- Closes the underside of a round, swivelling wheel cage in a floor toy.
- Datum: the point where the swivel axis crosses the axle; axle along x, floor at z = −12.
- Axle: 2 mm ends reaching x = ±15.5.
- Wheels: 24 mm across the tyres, 4.8 mm wide, centred at x = ±9.15. Hubs end at x = ±12.05.
- A bevel gear on the axle, 10.3 mm across, sits between the wheels.
- The upper cage half is 42 mm across and meets this one at z = 0. It bears the toy's weight. Its two 4.4 mm screw bosses, at y = ±13.5, stand 0.8 mm below that plane.
- Screws: 2.2 × 6.5 mm, from below, heads 4.2 mm across.
- The cage turns in a 44 mm well and must not touch the floor.
- Hair, lint, greased gears.
- 60,000 a year.

The upper half carries the weight, so this half only has to keep the axle in, close the cage and stay off the floor. Acetal makes a good plain bearing for the steel axle, so no bushes are needed.

The piece is a 1.5 mm bowl, 42 mm across and 7 mm deep. Its underside stays 5 mm above the floor, and a 3 mm bevel runs round the edge.

Two ribs hold the lower halves of the 2.12 mm axle bearings. They stand just outside the wheel hubs and so also limit the axle's end play to about 0.1 mm a side.

Each wheel passes through a slot 5.9 mm wide and 22.6 mm long. That leaves about 0.6 mm at the ends of the tyre and 0.4 to 0.7 mm beside it, which keeps out clumps of lint but not hair, which is 0.1 mm thick at most. Hair that winds round the axle is cleared by undoing the two screws and lifting this half off.

The left slot is the mirror image of the right one and runs from x = −11.95 to −6.05, so both end 0.15 mm short of the ribs. A copy of the right slot, merely shifted across, would run out to x = −12.25, 0.15 mm under the rib, where a core drawn straight up cannot form it.

Shallow sockets take the upper half's bosses and line the two bearing halves up. The screw heads sit in counterbores, clear of the floor.

The model, in CadQuery:

```python
"""Cage bottom. Here z = 0 is the floor, so the brief's datum, on the axle, lies at z = 12."""

import math
import cadquery as cq

DRAFT = 0.75
THIN = 1.5
CLEAR = 2.5
BOSS = 4.4
HEAD_ROOM = 4.5
PIN_FREE = 2.12
MITRE_BACK = 6.25
CAGE_R = 21
CAGE_UNDER = 5
CAGE_CHAMFER = 3
CAGE_SCREW_Y = 13.5
CAGE_RIB_X = 12.2
WHEEL_D = 24
WHEEL_W = 4.8
WHEEL_HUB_L = 5.8
WHEEL_X = MITRE_BACK + WHEEL_HUB_L / 2
AXLE_Z = WHEEL_D / 2
AXLE_L = 31


def tan(angle):
    return math.tan(math.radians(angle))


def slab(x0, x1, y0, y1, z0, z1, r=0, draft=DRAFT):
    """A block of that outline at z0, which narrows toward z1."""
    outline = cq.Sketch().rect(abs(x1 - x0), abs(y1 - y0))
    if r:
        outline = outline.vertices().fillet(r).reset()
    plane = cq.Plane(((x0 + x1) / 2, (y0 + y1) / 2, z0), (1, 0, 0), (0, 0, z1 - z0))
    return cq.Workplane(plane).placeSketch(outline).extrude(abs(z1 - z0), taper=draft)


CAGE_SCREWS = [(0, s * CAGE_SCREW_Y) for s in (1, -1)]
CAGE_SPIGOT = 0.8


def cage_ribs(z0, z1):
    """The two walls that carry the axle."""
    rib = slab(CAGE_RIB_X - 0.1, CAGE_RIB_X + 1.7, -CAGE_R, CAGE_R, z0, z1, draft=0.5)
    return rib.mirror("YZ", union=True)


def cage_bowl(inset):
    r, low = CAGE_R - inset, CAGE_UNDER + inset
    return (
        cq.Workplane("XZ")
        .polyline([
            (0, low),
            (r - CAGE_CHAMFER + 0.6 * inset, low),
            (r - 0.1, CAGE_UNDER + CAGE_CHAMFER + 0.4 * inset),
            (r, AXLE_Z),
            (0, AXLE_Z),
        ])
        .close()
        .revolve(360, (0, 0, 0), (0, 1, 0))
    )


def screw_hole(at, lead=0.3):
    """The spigot's bore with its lead-in, the screw's hole and the drafted counterbore."""
    bore_r = (BOSS + 0.12) / 2
    seat = AXLE_Z - CAGE_SPIGOT - THIN
    return (
        cq.Workplane("XZ", origin=(*at, 0))
        .polyline([
            (0, CAGE_UNDER),
            (HEAD_ROOM / 2 + (seat - CAGE_UNDER) * tan(DRAFT), CAGE_UNDER),
            (HEAD_ROOM / 2, seat),
            (CLEAR / 2, seat),
            (CLEAR / 2, AXLE_Z - CAGE_SPIGOT),
            (bore_r, AXLE_Z - CAGE_SPIGOT),
            (bore_r, AXLE_Z - lead),
            (bore_r + lead * tan(40), AXLE_Z),
            (0, AXLE_Z),
        ])
        .close()
        .revolve(360, (0, 0, 0), (0, 1, 0))
    )


cage = cage_bowl(0).cut(cage_bowl(THIN).cut(cage_ribs(CAGE_UNDER + 1, AXLE_Z)))

axle_seat = (
    cq.Workplane("YZ", origin=(0, 0, AXLE_Z))
    .circle(PIN_FREE / 2)
    .extrude(AXLE_L / 2 + 1, both=True)
)
cage = cage.cut(axle_seat)

post_l = AXLE_Z - CAGE_UNDER - 1
for at in CAGE_SCREWS:
    post = (
        cq.Workplane("XY", origin=(*at, CAGE_UNDER + 1))
        .circle((HEAD_ROOM + 2.6) / 2 + post_l * tan(DRAFT))
        .extrude(post_l, taper=DRAFT)
    )
    cage = cage.union(post).cut(screw_hole(at))

for s in (1, -1):  # the wheels' slots are mirrored, so that neither runs under a rib
    cage = cage.cut(
        slab(
            s * (WHEEL_X - WHEEL_W / 2 - 0.7), s * (WHEEL_X + WHEEL_W / 2 + 0.4),
            -11.3, 11.3, CAGE_UNDER + THIN, CAGE_UNDER, 0.6,
        )
    )

result = cage
```
